The shoulder's cover is held by one M3 screw on the axis, but there is nothing to screw into: cables come up through the middle of the board below. Give that screw a firm thread.

Four posts on the board, with M3 threads 6.5 mm deep, end 8 mm above it. Taking the axis as origin, they stand at x −19, y ±28 and x 17, y ±23. Plugs up to 7.4 mm high, 8.1 mm at their latches, fill much of the board, and fitters must see and reach them past your part. The cover's stiffening ribs come down between the posts, so nothing may stand above the top face near them. That face is 11 mm above the board.

Allow 150 N of upward pull from the screw. It is dry inside. 500 a year.

Four posts and one central pull call for a flat cross: a 20 mm hub with a 10 mm arm to each post. The openings between the arms leave the plugs in reach and give the cover's ribs their room.

It is laser-cut from 3 mm 5052 sheet, which fills the height from the posts to the top face. Through the hub's centre 15.8 mm of width is left beside the hole. Two posts at about 37 N each, 28 and 23 mm away, bend it with 1,900 N mm, so the stress is 1,900 / (15.8 × 3² / 6) = 80 MPa, under half of the sheet's yield.

A 4.2 mm hole takes a clinch nut, pressed in from below so that the pull seats it; three millimetres of soft sheet would give the screw a poor thread. The four fixing screws are countersunk flush with the top. Tumbling takes off the burrs that could cut a cable.

CAD program (OpenSCAD, mm):

```openscad
// Cap bridge. z = 0 is its underside, which lies on the posts, 8 mm above the board.

$fn = 96;

SCREW = 3;  // M3
CLEAR = 3.4;
POSTS = [[-19, 28], [-19, -28], [17, 23], [17, -23]];  // the board's posts, which take the four fixing screws
BRIDGE = 3;
BRIDGE_ARM = 10;
CLINCH_D = 4.2;
eps = 0.2;

function countersink(d, sunk = 0) = 2.24 * d + 2 * sunk;

// An arm from the centre to a post.
module arm(post) {
    rotate(atan2(post.y, post.x))
        hull() {
            circle(d = BRIDGE_ARM);
            translate([norm(post), 0]) circle(d = BRIDGE_ARM);
        }
}

module bridge_blank() {
    difference() {
        union() {
            circle(r = BRIDGE_ARM);
            for (post = POSTS) arm(post);
        }
        circle(d = CLINCH_D);
    }
}

// A countersunk through hole; z = 0 is the face that takes the screw's head.
module screw_hole() {
    r = CLEAR / 2;
    head_r = countersink(SCREW) / 2;
    rotate_extrude()
        polygon([
            [0, eps],
            [head_r, eps],
            [head_r, 0],
            [r, r - head_r],
            [r, -BRIDGE - eps],
            [0, -BRIDGE - eps]
        ]);
}

module bridge() {
    difference() {
        linear_extrude(BRIDGE) bridge_blank();
        for (post = POSTS)
            translate([post.x, post.y, BRIDGE]) screw_hole();
    }
}

bridge();
```
